- Fills the gap between a hanging enclosure and the frame rail beside it, so that the screws don't pull the wall outward.
- Datum: midpoint between two M4 hanging screws, which cross the gap 66 mm apart at equal height.
- Gap: 1 mm nominal; it varies with saw cuts and bends and is measured on the spot.
- Rail face: 40 mm high, centred on the screws, which pass through a slot along its middle, 8.2 mm wide and 10.2 mm at its chamfered mouth. Enclosure wall: 109 mm deep.
- Fitted from above, with the screws already in place.
- Load: screw clamping only.
- Two a year, one for each side.

The screws are in before the shim, so plain holes won't do. Two slots open at the bottom edge let it drop over them. They are 5.5 mm wide for M4, which eases fitting, and end where the screw sits at mid-height.

At 90 x 30 mm it surrounds both screws on three sides and stays within the 40 mm rail face. It bears on 9.9 mm of that face above the rail's slot and as much below.

Thickness is the one size that has to suit the job. The shop measures the gap and laser-cuts the shim from the sheet that fills it, nominally 1 mm 5052-H32. No machining to thickness is needed. The corners are rounded to 3 mm for handling.

The model, in build123d:

```python
"""Hanger shim. Drops over two hanger screws, between the enclosure and a top rail."""

from build123d import *

def grid(xs, ys):
    return [(x, y) for x in xs for y in ys]


def row(pitch, count, about=0):
    return [about + pitch * (k - (count - 1) / 2) for k in range(count)]


CLEAR = {3: 3.4, 4: 4.5, 5: 5.5, 6: 6.6, 8: 9}
CORNER_R = 3
HANGER_SHIM = (90, 30, 1)
HANGER_X = (22, 88)  # the two screws, from the enclosure's front; only their spacing counts here

length, height, thick = HANGER_SHIM
with BuildPart() as shim:
    with BuildSketch():
        RectangleRounded(length, height, CORNER_R)
        with Locations(*grid(row(HANGER_X[1] - HANGER_X[0], 2), [-height / 2])):
            SlotCenterToCenter(height, CLEAR[5], rotation=90, mode=Mode.SUBTRACT)
    extrude(amount=thick)

result = shim.part
```
